This is the dry housing round the motor of an underwater thruster. Distances run back from its front end; it is 98 mm long.

- A plug closes each end: 41.94 mm across, 14 mm long, with an O-ring 8 to 10.7 mm in. Its first 5 mm are 42.8 mm across and have three M3 threads, 120° apart, 3.5 mm from the end.
- The stator, 40 mm across, lies from 19 to 51 mm and is bonded in from the rear. Its windings, 37 mm across, stand 3.6 mm out at both ends. Peak torque is 1.1 N m and it sheds about 30 W.
- A bearing shield, 41.94 mm across, also enters from the rear and stops at 57 mm.
- A clamp with a 48 mm bore grips the outside.
- Fresh water to 100 m, proved at 15 bar. 30 a year.

The stator's heat has to reach the water, so I bond it straight into an aluminium tube. It is turned from 6061-T6, 48 mm outside for the clamp, and hard anodised.

The bore steps up toward the rear. A ring 1 mm high stops the stator at 19 mm and still clears the windings. Behind the stator, the step to the shield's seat lies at 57 mm. The stator's seat is turned to 40.08 mm; the coat takes 0.04 mm and the glue has the other 0.04 mm.

The plug seats are 42.04 mm as turned and 42.00 mm coated. For the first 5.7 mm they open by 1 mm in diameter, then ramp down, so the O-rings pass the screw holes without being cut.

At the seats the wall is 3 mm. Proof pressure gives 2 x 1.5 x 24² / (24² − 21²) = 13 MPa there, so stress doesn't limit it.

CAD program (CadQuery, mm):

```python
"""Thruster can. z runs forward along its axis: the front end lies at z = -62, the rear end at z = -160."""

import cadquery as cq

CLEARANCE = {2: 2.4, 3: 3.4, 4: 4.5, 5: 5.5, 6: 6.6, 10: 11}
HARD_ANODISE = 0.04
CAN_D = 48
CAN_Z = (-160, -62)
SEAT_D = 42
SPIGOT_L = 14
RADIAL_SCREW = 3.5
MOUTH = (0.5, 5.7, 1.5)  # rise, length and ramp of a housing's wide mouth
STATOR_D = 40
STATOR_Z = (-113, -81)
STATOR_GLUE = 0.04
SHIELD_Z = -119


def wide_mouth(seat, z, way, step=MOUTH):
    """A seal bore from its end inward: wider where the screws pierce it, so that the O-ring passes their holes untouched, then a ramp."""
    rise, length, ramp = step
    return [(seat + rise + 0.3, z), (seat + rise, z + way * 0.3), (seat + rise, z + way * length), (seat, z + way * (length + ramp))]


CAN_SEAT_D = SEAT_D + HARD_ANODISE
STATOR_SEAT_D = STATOR_D + STATOR_GLUE + HARD_ANODISE
CAN_HOLES = [(0, CAN_Z[1] - RADIAL_SCREW), (0, CAN_Z[0] + RADIAL_SCREW)]

can, seat, stator, (tail, front) = CAN_D / 2, CAN_SEAT_D / 2, STATOR_SEAT_D / 2, CAN_Z
outline = [
    (can, tail),
    (can, front),
    *wide_mouth(seat, front, -1),
    (seat, front - SPIGOT_L - 1),
    (stator - 1, front - SPIGOT_L - 1),
    (stator - 1, STATOR_Z[1]),
    (stator, STATOR_Z[1]),
    (stator, SHIELD_Z + 0.5),
    (stator + 0.4, SHIELD_Z),
    (seat, SHIELD_Z),
    *wide_mouth(seat, tail, 1)[::-1],
]
tube = cq.Workplane("XZ").polyline(outline).close().revolve(360, (0, 0, 0), (0, 1, 0))

# Clearance holes for the radial M3 screws at both ends
holes = cq.Workplane("YZ").pushPoints(CAN_HOLES).circle(CLEARANCE[3] / 2).extrude(CAN_D)
for angle in (60, 180, 300):
    tube = tube.cut(holes.rotate((0, 0, 0), (0, 0, 1), angle))

result = tube
```
